A wheeled inspection robot has a low base under a tower. This part closes the rear half of the base. 150 a year, indoors.

Datum: floor, robot's middle; y rearward.
- Below it, a light strip ends at 151.5 high. The outline there is 537 wide and reaches y = 283.5, with corners of R48.
- It meets the front half at y = 0.
- The tower's underside is at 274. The gap above the base must be closed round two 30 mm posts at x = ±108, y = 150. The cover must come off rearward with the tower in place.
- M4 threads behind the rear wall: x = ±167, heights 168, 191, 214. Behind each side: y = 13, height 198.
- Rear wall carries, at height 186: M6 charging studs at x = ±40, and 22 mm panel units at x = 0 and ±90. At height 191: 16 mm sensors at x = ±127.5 and ±150.5.
- A resting hand presses down with 100 N.

A large, thin, curved part at 150 a year suits vacuum forming: 5 mm ABS over one cheap mould, then routing and drilling. The draw stretches the sheet to about 1.7 times the outline's area, which leaves a wall of about 3 mm on average, and less at the corners. The mould can make both halves of the base's cover in one piece, which is parted afterwards, so the seam matches.

Forming asks for draft, so all walls lean by 1.5 degrees. The top is at 234, with a 12 mm chamfer and rounded edges.

A neck rises from the top to 273, 1 mm under the tower, and closes the gap. It is 345 wide, and its opening of 316 runs out at the seam, so the cover passes the posts as it slides rearward.

Eight holes of 4.5 take the M4 screws. The panel units have holes of 22.5, the studs 6.6 and the sensors 16.2. Whether the wall bears the hand without a lasting dent is to be tested.

CAD program (CadQuery, mm):

```python
"""Rear cover."""

import math
import cadquery as cq

SLAB = 9.53
WALL, DRAFT, EDGE_R, SEAM = 3, 1.5, 6, 0.5
CLEAR = {3: 3.4, 4: 4.5, 5: 5.5, 6: 6.6, 8: 9}


def pair(x, y=0):
    """A point on the robot's left, and its twin on the right."""
    return [(x, y), (-x, y)]


def slope(angle):
    return math.tan(math.radians(angle))


LENGTH = 581
WIDTH = 551
FRONT_R = 106
REAR_R = 55
SKIRT_INSET = 7
STRIP_H = 11
COVER_TOP, COVER_CHAMFER = 234, 12
COVER_SCREW_X, COVER_SCREW_Z = 167, (168, 191, 214)
SONAR_X, SONAR_Z, SONAR_PITCH, SONAR_D = 139, 191, 23, 16
CASTER_H = 128
NECK, NECK_Y, NECK_R, NECK_TOP, NECK_OPENING = (345, 345), 28, 30, 273, (316, 316)
CONTACT_X = 40
BREAKER_X = -90
REAR_Z = 186
SEAM_SCREW_Y = 13
SEAM_SCREW_Z = 198
LOWER_Z = CASTER_H
LOWER_TOP = LOWER_Z + SLAB
SKIRT_TOP = LOWER_TOP + WALL
COVER_Z = SKIRT_TOP + STRIP_H + SEAM
COVER_FACE = cq.Plane(
    origin=(0, LENGTH / 2 - SKIRT_INSET, COVER_Z), xDir=(-1, 0, 0), normal=(0, 1, slope(DRAFT))
)


def pierce(face, points, d):
    """Cutters for holes through a shell's wall, at points of a face."""
    return cq.Workplane(face).workplane(offset=WALL).pushPoints(points).circle(d / 2).extrude(-3 * WALL)


def footprint(inset):
    """The base's outline, inset from its full length and width."""
    return (
        cq.Sketch()
        .rect(WIDTH - 2 * inset, LENGTH - 2 * inset)
        .vertices("<Y")
        .fillet(FRONT_R - inset)
        .reset()
        .vertices(">Y")
        .fillet(REAR_R - inset)
        .reset()
    )


def rounded(x, y, r):
    """A rectangle with rounded corners."""
    return cq.Sketch().rect(x, y).vertices().fillet(r).reset()


def cover_body(inset=0, past=0):
    top = COVER_TOP - inset
    body = (
        cq.Workplane("XY", origin=(0, 0, COVER_Z - past))
        .placeSketch(footprint(SKIRT_INSET + inset - past * slope(DRAFT)))
        .extrude(top - COVER_Z + past, taper=DRAFT)
        .faces(">Z")
        .edges()
        .chamfer(COVER_CHAMFER - inset * (2 - math.sqrt(2)))
    )
    # the level edges above and below the chamfer
    body = (
        body.edges()
        .filter(lambda e: e.Center().z > COVER_TOP - 2 * COVER_CHAMFER and e.BoundingBox().zlen < 1)
        .fillet(WALL + 1.5 - inset)
    )
    neck = (
        cq.Workplane("XY", origin=(0, NECK_Y, top))
        .placeSketch(rounded(NECK[0] - 2 * inset, NECK[1] - 2 * inset, NECK_R - inset))
        .extrude(NECK_TOP - COVER_TOP, taper=DRAFT)
    )
    x, y = NECK[0] / 2 + 1, NECK[1] / 2 + 1
    foot = cq.selectors.BoxSelector((-x, NECK_Y - y, top - 1), (x, NECK_Y + y, top + 1), boundingbox=True)
    return (
        body.union(neck)
        .edges(foot)
        .fillet(EDGE_R + inset)
        .faces(">Z")
        .edges()
        .fillet(EDGE_R - inset)
    )


# The rear half of the base's cover; it slides out from under the tower.
opening = (
    cq.Workplane("XY", origin=(0, NECK_Y, NECK_TOP))
    .placeSketch(rounded(*NECK_OPENING, 12))
    .extrude(-WALL)
)
rear = cq.Workplane("XY", origin=(0, SEAM / 2, 0)).box(
    WIDTH, LENGTH, NECK_TOP + WALL, centered=(True, False, False)
)
cover = cover_body().cut(cover_body(WALL, 1)).cut(opening).intersect(rear)

cover_screws = [p for z in COVER_SCREW_Z for p in pair(COVER_SCREW_X, z - COVER_Z)]
cover = cover.cut(pierce(COVER_FACE, cover_screws, CLEAR[4]))
for side in (1, -1):
    cover_side = cq.Plane(
        origin=(side * (WIDTH / 2 - SKIRT_INSET), 0, COVER_Z),
        xDir=(0, side, 0),
        normal=(side, 0, slope(DRAFT)),
    )
    cover = cover.cut(pierce(cover_side, [(side * SEAM_SCREW_Y, SEAM_SCREW_Z - COVER_Z)], CLEAR[4]))

charger_y = REAR_Z - COVER_Z
cover = cover.cut(pierce(COVER_FACE, pair(CONTACT_X, charger_y), CLEAR[6]))
cover = cover.cut(pierce(COVER_FACE, pair(-BREAKER_X, charger_y) + [(0, charger_y)], 22.5))

sonar_cans = [
    p for dx in (-SONAR_PITCH / 2, SONAR_PITCH / 2) for p in pair(SONAR_X + dx, SONAR_Z - COVER_Z)
]
cover = cover.cut(pierce(COVER_FACE, sonar_cans, SONAR_D + 0.2))

result = cover
```
